- Seals and cushions a signal lead where it leaves a motor's plastic rear cover.
- Lead: round, 6.5 mm jacket. Wall: 2 mm thick, with an 8.5 mm hole.
- Datum: the wall's outer face. A nylon strap round the lead, just inside, bears on this part when the lead is pulled with up to 60 N.
- It is pushed in from outside, without tools or glue.
- Dust and water jets (IP55) and some oil, below 100 °C. The lead may be bent sideways close to the wall.
- 30,000 a year.

One piece of rubber can seal the hole, hold itself in the wall and ease the bend. NBR stands the oil and this temperature, and it is moulded round a core pin.

The neck is 8.7 mm outside and 6.2 mm inside when free, a wall of 1.25 mm. Between lead and hole there is only 1.0 mm, so it is squeezed by a fifth. That seals both surfaces.

The groove is 1.9 mm long on a 2 mm wall and so pinches it lightly. Inside, a flange 1.5 mm thick and 11 mm across buttons behind the wall and gives the strap its seat. It narrows to 9.1 mm at the end, which eases the start through the hole.

Outside, the bush runs 5.5 mm along the lead and tapers from 11 to 10 mm, which keeps the jacket off the hole's edge when it bends.

The part in FreeCAD (millimetres):

```python
"""Encoder bush. Buttons into the cover's wall and relieves the encoder lead of sharp bends."""

import FreeCAD as App
import Part
from FreeCAD import Vector

COVER_WALL = 2
BUSH_HOLE = 8.5
BUSH_D, BUSH_OUT, BUSH_FLANGE = 11, 5.5, 1.5
BUSH_BORE, BUSH_NECK = 6.2, 8.7  # lead and hole squeeze the neck by a fifth


def section(points):
    """A half section of (diameter, z) points, to revolve about z."""
    corners = [Vector(d / 2, 0, z) for d, z in points]
    return Part.Face(Part.makePolygon(corners + corners[:1]))


inside = -COVER_WALL + 0.1
bush = section([(BUSH_BORE, inside - BUSH_FLANGE), (BUSH_HOLE + 0.6, inside - BUSH_FLANGE), (BUSH_D, inside - 0.5), (BUSH_D, inside), (BUSH_NECK, inside), (BUSH_NECK, 0),
                (BUSH_D, 0), (BUSH_D - 1, BUSH_OUT), (BUSH_BORE, BUSH_OUT)]).revolve(Vector(0, 0, 0), Vector(0, 0, 1), 360)

result = bush
Part.show(result)
```
